An upright spindle turns a small feeler arm through 90 degrees. The part wanted here houses its bearings, above a shaft coupling.

1. Two sealed 6001 bearings (28 x 12 x 8 mm), with a 12 mm spacer between their rings, go in from above. A plate with a 24 mm hole covers the top.
2. Four posts, 8 mm thick, stand on a 50 mm square round the axis. They end 12 mm below the cover plate, and M4 screws pass down into them.
3. The coupling, 30 mm across, begins 34 mm below the cover plate.
4. A circlip on the spindle, 18 mm across, sits just under the lower bearing's inner ring.
5. Each bearing carries about 25 N from the arm's weight, a feeler 0.2 kg heavier included, plus up to 53 N when the arm pushes sideways.
6. Eight a year, in a dusty hall.

The posts leave 12 mm under the cover plate, while the bearing stack is 8 + 12 + 8 = 28 mm high. The block is therefore a 64 mm square flange, 12 mm thick, with a round boss hanging down between the posts. At 32 mm overall it ends 2 mm above the coupling.

One 28 H7 bore, 28 mm deep, takes both bearings in a single setting, so they are in line. The stack ends flush, and the cover plate keeps it in. A 4 mm lip with a 24 mm opening carries the lower outer ring and leaves room for the circlip.

The boss is 38 mm across, which leaves 5 mm of wall, ample for loads of about 80 N. Eight a year are milled from 6061-T6, which machines quickly and needs no coating in a dry hall.

CAD program (CadQuery, mm):

```python
"""Bearing block. Z = 0 is the boss's lower end; the cover plate lies on the flange at Z = 32."""

import cadquery as cq

CLEAR = {3: 3.4, 4: 4.5, 5: 5.5, 6: 6.6}  # ISO 273 medium
LEAD_IN = 0.5
POST_PITCH = 50
BLOCK_W, BLOCK_H, BLOCK_LIP, BLOCK_WAY_D = 64, 32, 4, 24
BLOCK_FLANGE_T, BLOCK_BOSS_D = 12, 38
BEARING_D = 28

flange = (
    cq.Workplane("XY", origin=(0, 0, BLOCK_H - BLOCK_FLANGE_T))
    .rect(BLOCK_W, BLOCK_W)
    .extrude(BLOCK_FLANGE_T)
    .edges("|Z")
    .fillet(4)
    .faces(">Z")
    .workplane(origin=(0, 0, BLOCK_H))
    .rarray(POST_PITCH, POST_PITCH, 2, 2)
    .hole(CLEAR[4])
)
boss = cq.Workplane("XY").circle(BLOCK_BOSS_D / 2).extrude(BLOCK_H)

block = (
    flange.union(boss)
    .faces(">Z")
    .workplane(origin=(0, 0, BLOCK_H))
    .cboreHole(BLOCK_WAY_D, BEARING_D, BLOCK_H - BLOCK_LIP)  # 28 H7
    .faces(">Z")
    .edges(cq.selectors.RadiusNthSelector(-1))
    .chamfer(LEAD_IN)
)

result = block
```
